A solar cell stringer stands on two welded frames that meet end to end. At each of the four corners beside the joint, a plate carries one levelling foot and one transport castor.

Datum: the frame's outer corner, with x along the frame and y inward.
- Frame: 45 mm square tubes lie over y 0 to 45 and over x 0 to 45. Their undersides are 117 mm above the floor.
- The other frame starts at x = 0, and doors close above y = 0; nothing may pass either line.
- Levelling foot: M16 x 2 stem at (55, 60), load up to 6 kN.
- Castor: M16 x 2 stem, 12 mm long, at (115, 135). Its seat is 70 mm across, and it reaches 101.5 mm below the seat. Load up to 5 kN.
- The castor must hang clear of the floor once the feet are down.
- Two corners are left-handed and two right-handed.
- Indoor factory floor; 240 a year.

The castor decides the thickness. It leaves 117 - 101.5 = 15.5 mm for plate and floor clearance. I take 12 mm of S235, which uses the whole castor stem, gives six turns of thread and leaves 3.5 mm under the wheel.

The plate is 180 x 170 mm. The 170 mm ends exactly at the edge of the castor's seat, 135 + 35.

I weld it under the tube that runs along x. The castor then pushes up 90 mm beyond that tube's edge: 5,000 x 90 / (180 x 12² / 6) = 104 MPa, under half the yield stress of 235 MPa. The foot is only 15 mm out, so its load spreads over just 16 + 2 x 15 = 46 mm of that edge: 6,000 x 15 / (46 x 12² / 6) = 82 MPa, also under half.

The blank is laser-cut with 6 mm corners, and both holes are tapped right through. Because it is flat and threaded from either face, the same plate turned over fits the opposite hand. It is coated with the frame.

The part in CadQuery (millimetres):

```python
"""Joint foot plate."""

import cadquery as cq

FOOT_PLATE_T, FOOT_PLATE_WIDE = 12, 170
long, foot, castor = 180, (55, 60), (115, 135)

result = (
    cq.Workplane("XY")
    .box(long, FOOT_PLATE_WIDE, FOOT_PLATE_T, centered=(False, False, True))
    .edges("|Z")
    .fillet(6)
    .faces(">Z")
    .workplane(origin=(0, 0, 0))
    .pushPoints([foot, castor])
    .hole(16)
)
```
